- Clamps a diamond saw blade against a keyed flange 140 mm across, on the nut's side.
- Datum: the blade's outer face, measured outwards.
- The arbor is 50 mm in diameter up to 40.6 out. From there it is M36 x 2, left-hand, with the thread ending at 79.6.
- The nut is 29 high and 55 across flats.
- Peak torque 72 N m at up to 3,000 rpm, carried into the blade by friction.
- The flange comes off at every blade change, in water and stone slurry.
- Yearly need: 60.

Friction has to carry 72 N m, so the clamping force belongs far out. The flange touches the blade only on a ring from 108 to 140 mm, and the face inside it is cut back by 1 mm. At a mean radius of 62 and a friction of 0.15, the nut must press with 72 / (0.062 × 0.15) = 7.7 kN.

The hub is 50 long, which puts the 29 mm nut on the thread's last stretch. The nut bears on a 7 mm lip with a 37 bore. The lip's inner face is 43 out, 2.4 beyond the arbor's shoulder, so the nut clamps the blade and never the shoulder. Shear in the lip is 7,700 / (π × 50 × 7) = 7 MPa.

It is turned from 303 stainless, which cuts well and does not rust to the arbor. Bore and clamping face are cut in one chucking, so that they run square.

The model, in FreeCAD:

```python
"""Outer flange."""

import FreeCAD as App
import Part
from FreeCAD import Vector

BLADE_BORE = 50
FLANGE = 140
FLANGE_HUB = 50
FLANGE_LIP, FLANGE_LIP_BORE = 7, 37  # the M36 nut bears on this lip, which stays clear of the arbor's shoulder


def turned(profile):
    """Revolves a profile of (diameter, z) about z."""
    points = [Vector(d / 2, 0, z) for d, z in profile]
    face = Part.Face(Part.makePolygon(points + points[:1]))
    return face.revolve(Vector(0, 0, 0), Vector(0, 0, 1), 360)


result = turned([(BLADE_BORE, 1), (106, 1), (108, 0), (FLANGE, 0), (FLANGE, 8), (66, 18), (66, FLANGE_HUB - 1), (64, FLANGE_HUB),
                 (FLANGE_LIP_BORE, FLANGE_HUB), (FLANGE_LIP_BORE, FLANGE_HUB - FLANGE_LIP), (BLADE_BORE, FLANGE_HUB - FLANGE_LIP)])
Part.show(result)
```
